We need the arm that carries one motor of a small quadcopter. Take u outward from the aircraft's centre and v across. Four arms meet there at 90 degrees, each keeping to its own quadrant, clamped between two flat plates that end at u = 53, but at u = 47.2 within 7.7 mm of the axis, where the leg's tab and the speed controller need room.

M3 screws pass through at u = 11 and 21.6 on the axis, and at u = 46.5, v = ±12.5. One more is at u = 43.5, with v = -2.5 on two arms and +2.5 on the other two; we want one spare for all four. Both plates also have two unused 3 mm holes, at u = 39.5, v = ±13, which must go on through the arm. A leg's tab, 3 mm thick, comes up through the arm from u = 50 to 55.7.

The motor stands at u = 118.1 on a 25 mm foot with four M3 on a 16 mm circle, at 45 degrees to u. A 7 mm clip turns just below its foot. It lifts 13 N at most; in a bad landing the leg pushes the arm up with 97 N at u = 72.5. Live leads lie along the arm. Indoor use, 6,000 a year, moderate cost.

The arm has to insulate, take bending and come cheaply from sheet, so I rout it from 3 mm phenolic laminate. A flat plate can be turned over, which puts the off-centre hole on the other side and lets one shape serve all four corners.

The root is a right-angled point that leaves 0.4 mm to its neighbours. It widens to 33 mm round the two outer bolts, narrows to 14.2 mm at the waist and ends in a 25 mm pad under the motor. An 8.5 mm hole clears the turning clip.

The tab's slot is 3.3 mm wide, with round ends that lie beyond the tab's square corners. It leaves 14.8 mm of width, the weakest section. The motor makes 36 MPa there, and a bad landing 97 N x 16 mm / (14.8 x 3² / 6) = 70 MPa, about two thirds of the laminate's strength. The arm is flexible, though, and moves about 5 mm at full thrust. That has to be tested in flight.

The part in CadQuery (millimetres):

```python
"""Arm."""

import math
import cadquery as cq

MOTOR_XY = 83.5
MOTOR_U = MOTOR_XY * math.sqrt(2)  # u runs out along an arm, v across it
ARM_ANGLES = (45, 135, 225, 315)  # front right, front left, rear left, rear right
ARM_T = 3
M3_HOLE = 3.2
FRAME_HALF = 16.5
EAR_U, EAR_V, EAR_R = 46.5, 12.5, 4
EAR_CORNER = EAR_U + EAR_R * math.tan(math.radians(22.5))
SPARE_U, SPARE_V, SPARE_D = 39.5, 13, 3
ROOT_HALF, ROOT_GAP, ROOT_BOLT_U = 7.5, 0.3, 11
FLARE_U = 35
NECK_U, WAIST_U, WRIST_U = 56, 80, 110
WAIST_HALF, WRIST_HALF = 6.5, 9.2
NECK_HALF = FRAME_HALF - (NECK_U - EAR_CORNER)
PAD_D, SHAFT_WAY = 25, 8.5
STACK = 30.5  # flight controller standard, M3 on a 30.5 square
TOP_POST_X, TOP_POST_Y = 32.5, 29
LEG_T = 3
SLOT_W = LEG_T + 0.3
TAB_FROM, TAB_TO = 50, 55.7
FOOT_PCD = 16


def polar(r, angle):
    return r * math.cos(math.radians(angle)), r * math.sin(math.radians(angle))


def turned(point, angle):
    c, s = polar(1, angle)
    return (point[0] * c - point[1] * s, point[0] * s + point[1] * c)


def both_sides(half):
    """The corners of an outline that is symmetric about its x axis, from those on the +y side."""
    return [(x, -y, r) for x, y, r in half] + [c for c in reversed(half) if c[1]]


def filleted(corners, thickness):
    """A polygonal plate through (x, y, corner radius)."""
    plate = cq.Workplane("XY").polyline([c[:2] for c in corners]).close().extrude(thickness)
    for x, y, r in corners:
        if r:
            corner = cq.selectors.NearestToPointSelector((x, y, thickness / 2))
            plate = plate.edges("|Z").edges(corner).fillet(r)
    return plate


EARS = [(EAR_U, EAR_V), (EAR_U, -EAR_V)]
SPARES = [(SPARE_U, SPARE_V), (SPARE_U, -SPARE_V)]
STACK_U = STACK / math.sqrt(2)
FOOT_HOLES = [polar(FOOT_PCD / 2, angle) for angle in ARM_ANGLES]
FLARE = [(FLARE_U - FRAME_HALF + ROOT_HALF, ROOT_HALF, 6), (FLARE_U, FRAME_HALF, 5)]

outline = both_sides([(ROOT_GAP, 0, 1), (ROOT_GAP + ROOT_HALF, ROOT_HALF, 3), *FLARE, (EAR_CORNER, FRAME_HALF, EAR_R),
                      (NECK_U, NECK_HALF, 6), (WAIST_U, WAIST_HALF, 150), (WRIST_U, WRIST_HALF, 0)])
pad = cq.Workplane("XY").center(MOTOR_U, 0).circle(PAD_D / 2).extrude(ARM_T)
wrist = cq.selectors.BoxSelector((WRIST_U - 2, -PAD_D / 2, 0), (WRIST_U + 2, PAD_D / 2, ARM_T))
arm = filleted(outline, ARM_T).union(pad).edges("|Z").edges(wrist).fillet(8)

arm = (
    arm.faces(">Z").workplane(origin=(0, 0, 0))
    .pushPoints([((TAB_FROM + TAB_TO) / 2, 0)])
    .slot2D(TAB_TO - TAB_FROM + SLOT_W, SLOT_W)  # for the leg's tab
    .cutThruAll()
    .pushPoints([*EARS, (ROOT_BOLT_U, 0), (STACK_U, 0), turned((TOP_POST_X, TOP_POST_Y), -45),
                 *[(MOTOR_U + x, y) for x, y in FOOT_HOLES]])
    .hole(M3_HOLE)
    .pushPoints(SPARES)
    .hole(SPARE_D)
    .pushPoints([(MOTOR_U, 0)])
    .hole(SHAFT_WAY)
)

result = arm
```
